Two wheeled steel tables are bolted end to end. Each has one of these parts across the end that meets the other. Distances count inward from the outer face of the legs.

- It joins two 40 x 40 legs whose inner faces are 500 apart.
- A lengthwise bearer rests on its middle, 20 above the centre line of the bolts, with up to 300 N.
- Two M8 bolts cross it level, 120 to each side of the middle, in bushes of 14 outside diameter.
- Stirrer drives are lowered past its inner side. Their widest part is 43 across, with its axis at 62.
- The welded frame may be out by 3.
- Wet laboratory; ten a year.

The drives decide the width. Their edge comes to 62 − 21.5 = 40.5 from the legs' outer face. A 40 wide tube would leave 0.5, less than the frame's error. I take 30 x 40 tube, set flush with the legs outside, which leaves 10.5.

Standing 40 high, it meets the bearer 20 above the bolts. With a 2 mm wall, 300 N in the middle of 500 gives 37.5 N m and about 14 MPa.

It is 304, sawn to 500 and welded between the legs. Two 14.25 holes go through both side walls for the bushes, which keep the bolts from crushing the tube. Once welded in, the tube is closed, so a 4 mm hole in its underside lets the hot air out while the last seam is made.

The model, in build123d:

```python
"""Link rail."""

from build123d import *

TUBE, TUBE_WALL, TUBE_R = 40, 2, 3
NARROW = 30  # the tubes beside the mixers are 30 x 40, and leave the drives 10 of room in a frame that holds 3
SHEET = 2
TOP_Z = 820
SHELF_Z, CASTOR_H = 197, 155
DEPTH, INSET = 600, 10  # every table; the top stands out over the legs
BALANCE_L, LONG_L, SHORT_L = 1800, 1550, 690
LONG_X = 650
SHORT_X = 2210
LEG_L = TOP_Z - SHEET - CASTOR_H
BEARER_Z = TOP_Z - SHEET - TUBE / 2
RAIL_Z = BEARER_Z - TUBE
UPRIGHT_L = RAIL_Z - TUBE / 2 - SHELF_Z
VENT_D = 4  # lets the air out of a tube that is welded shut
LINK_Y = 120
BUSH_HOLE = 14.25
RIVET_HOLE = 6
LONG_TWINS = [950 + 265 * k for k in range(5)]
SHORT_TWINS = [2282 + 230 * k for k in range(3)]
DISTRIBUTOR_X = (1345, 2620)
DISTRIBUTOR_EAR = 70
DISPLAY_X = 2385
DISPLAY_EAR = 30
UP = (Align.CENTER, Align.CENTER, Align.MIN)
CUT = Mode.SUBTRACT


def rod(start, end, d, mode=Mode.ADD):
    """A round bar, or a bore, from one point to another."""
    way = Vector(end) - Vector(start)
    with Locations(Plane(start, z_dir=way)):
        Cylinder(d / 2, way.length, align=UP, mode=mode)


def square_tube(length, holes, width=TUBE):
    """Tube along x about its middle; holes: (point on its face, way in, diameter, depth)."""
    with BuildPart() as tube:
        with BuildSketch(Plane.YZ):
            RectangleRounded(width, TUBE, TUBE_R)
            RectangleRounded(width - 2 * TUBE_WALL, TUBE - 2 * TUBE_WALL, TUBE_R - TUBE_WALL, mode=CUT)
        extrude(amount=length / 2, both=True)
        for at, way, d, depth in holes:
            rod(at, Vector(at) + Vector(way) * depth, d, CUT)
    return tube.part


def between_legs(length):
    return length - 2 * (INSET + TUBE)


def from_below(x, d, depth=2 * TUBE_WALL):
    return ((x, 0, -TUBE / 2), (0, 0, 1), d, depth)


LONG_MID, SHORT_MID = LONG_X + LONG_L / 2, SHORT_X + SHORT_L / 2
VENT = [from_below(0, VENT_D)]
LINK_HOLES = [((a * LINK_Y, -NARROW / 2, 0), (0, 1, 0), BUSH_HOLE, NARROW) for a in (-1, 1)]
TUBES = {  # length, holes, and the width of a narrow one
    "Leg": (LEG_L, []),
    "Upright": (UPRIGHT_L, VENT),
    "End rail": (between_legs(DEPTH), VENT),
    "Link rail": (between_legs(DEPTH), LINK_HOLES + VENT, NARROW),
    "Edge tube": (between_legs(LONG_L), [((0, NARROW / 2, 0), (0, -1, 0), VENT_D, 2 * TUBE_WALL)], NARROW),
    "Balance rail": (between_legs(BALANCE_L), VENT),
    "Long rail": (between_legs(LONG_L), VENT),
    "Long rear rail": (between_legs(LONG_L), [from_below(DISTRIBUTOR_X[0] - LONG_MID + a * DISTRIBUTOR_EAR, RIVET_HOLE) for a in (-1, 1)]),
    "Short front rail": (between_legs(SHORT_L), [from_below(DISPLAY_X - SHORT_MID + a * DISPLAY_EAR, RIVET_HOLE) for a in (-1, 1)]),
    "Short rear rail": (between_legs(SHORT_L), [from_below(DISTRIBUTOR_X[1] - SHORT_MID + a * DISTRIBUTOR_EAR, RIVET_HOLE) for a in (-1, 1)]),
    "Balance bearer": (BALANCE_L - 2 * INSET, []),
    "Long bearer": (LONG_L - 2 * INSET, [from_below(x - LONG_MID, BUSH_HOLE, TUBE) for x in LONG_TWINS]),
    "Short bearer": (SHORT_L - 2 * INSET, [from_below(x - SHORT_MID, BUSH_HOLE, TUBE) for x in SHORT_TWINS]),
}

result = square_tube(*TUBES['Link rail'])
```
